An ironless motor coil hangs below a carriage, and its blade runs in a magnet gap with only 0.8 mm free on each side. We need the pieces that fill the space between coil and carriage.

- The coil's bar is 14 mm wide. Its flat top has M4 threads on its centre line, 32 and 72 mm either side of the middle.
- The carriage's flat underside is 10.5 mm above the bar when the blade is centred. Screws come down through it on the same pattern.
- The flat motor lead rises from the bar between 11 and 19 mm from the middle.
- The fixed magnet channel's edge is 8 mm from the screw line.
- On the line's other side two 4 mm pins stand 5 mm down from the carriage's underside, 51 mm from the coil's middle one way and 75 mm the other. Their near sides are 6.5 mm from the screw line.

The coil pushes along the bar with 300 N at peak and gets warm; the heat should go up into the carriage. Each coil may have up to two pieces, all alike: 400 a year.

Height is the dimension that matters: 10.5 mm puts the blade in the middle of its gap, and any error comes straight off the 0.8 mm on one side. So both faces are milled, and the block is a plain one that can be measured easily.

Two equal blocks, each over one pair of screws 40 mm apart, leave 50 mm open between them for the motor lead. One long bar would need a slot there.

Each block is 54 × 12 mm. The width stays inside the coil's bar and clears the magnet channel by 2 mm and the carriage's pins by 0.5 mm. A block as wide as the bar, 14 mm, would hit the pins. The M4 screws pass through 4.5 mm holes and clamp carriage, block and coil in one stack. At peak each screw's joint holds 300 / 4 = 75 N by friction, which is little for an M4.

Aluminium 6061 leads the coil's heat upward and does not disturb the magnets.

The part in build123d (millimetres):

```python
"""Coil bracket. Two of these hang the ironless coil in the middle of its gap, with the motor lead between them.

The origin is the middle of the block's underside, which lies on the coil's bar 52 mm from the coil's middle."""

from dataclasses import dataclass
from build123d import *

CLEAR = {2.5: 2.9, 3: 3.4, 4: 4.5, 5: 5.5, 6: 6.6}


@dataclass(frozen=True)
class Guide:
    """A profile rail with its ball block, to catalogue sizes."""

    width: float
    height: float
    pitch: float
    screw: float
    screw_length: float
    bore: float
    bore_depth: float
    block_width: float
    block_length: float
    steel_length: float
    block_under: float
    block_top: float
    block_holes: float
    block_thread: float


GUIDE_15 = Guide(15, 15, 60, 4, 20, 7.5, 5.3, 34, 61.4, 39.4, 4.3, 28, 26, 5)


@dataclass(frozen=True)
class Stage:
    """Sizes of the motor stage. The bracket uses only coil_screws: x from the coil's middle, y from the stage's."""

    name: str
    place: tuple
    length: float
    width: float
    travel: float
    carriage_x: float
    plate_length: float
    plate_screws: tuple
    payload_columns: tuple
    payload_row: float
    payload_thread: float
    payload_dowel: float
    guide: Guide
    rail_y: float
    rail_length: float
    block_x: float
    saddle_length: float
    stop_screws: tuple
    stop_seat: float
    bumpers: int
    coil_length: float
    coil_screws: tuple
    lead_y: float
    hall_y: float
    links: int
    chain_foot_x: float
    mount_columns: tuple
    mount_row: float
    bolt_columns: tuple
    bolt_row: float

    def inside(self, inset):
        """The y that lies so far inside the chassis' side."""
        return self.width / 2 - inset

    def behind(self, distance):
        """The y that lies so far behind the chassis."""
        return self.width / 2 + distance


WIDE = Stage(
    name="Wide", place=(0, 0), length=790, width=180, travel=500, carriage_x=5.5,
    plate_length=226, plate_screws=(28.5, 85.5), payload_columns=(25.4, 76.2, 101.6), payload_row=60, payload_thread=6, payload_dowel=5,
    guide=GUIDE_15, rail_y=53.5, rail_length=734, block_x=63, saddle_length=188, stop_screws=(49, 66), stop_seat=42, bumpers=4,
    coil_length=168, coil_screws=((32, 26), (72, 26)), lead_y=26, hall_y=20.5,
    links=23, chain_foot_x=-12, mount_columns=(100, 225, 350), mount_row=75, bolt_columns=(50, 175, 300), bolt_row=66.5,
)
FLOOR_TOP = 10
SADDLE_UNDER = 48
MAGNET_THICK = 5
CHANNEL_GAP = 9
YOKE_PLATE = 8
BAR_WIDTH = 14
BAR_HEIGHT = 20
YOKE_HALF = YOKE_PLATE + MAGNET_THICK + CHANNEL_GAP / 2
BLADE_Z = FLOOR_TOP + YOKE_HALF
BAR_TOP = BLADE_Z + BAR_HEIGHT / 2
BRACKET_ROW = [x for x, _ in WIDE.coil_screws]
BRACKET_PITCH = BRACKET_ROW[1] - BRACKET_ROW[0]
BRACKET_BAR = (BRACKET_PITCH + BAR_WIDTH, BAR_WIDTH - 2, SADDLE_UNDER - BAR_TOP)

with BuildPart() as bracket:
    with BuildSketch():
        RectangleRounded(*BRACKET_BAR[:2], 1)
        with GridLocations(BRACKET_PITCH, 0, 2, 1):
            Circle(CLEAR[4] / 2, mode=Mode.SUBTRACT)
    extrude(amount=BRACKET_BAR[2])

result = bracket.part
```
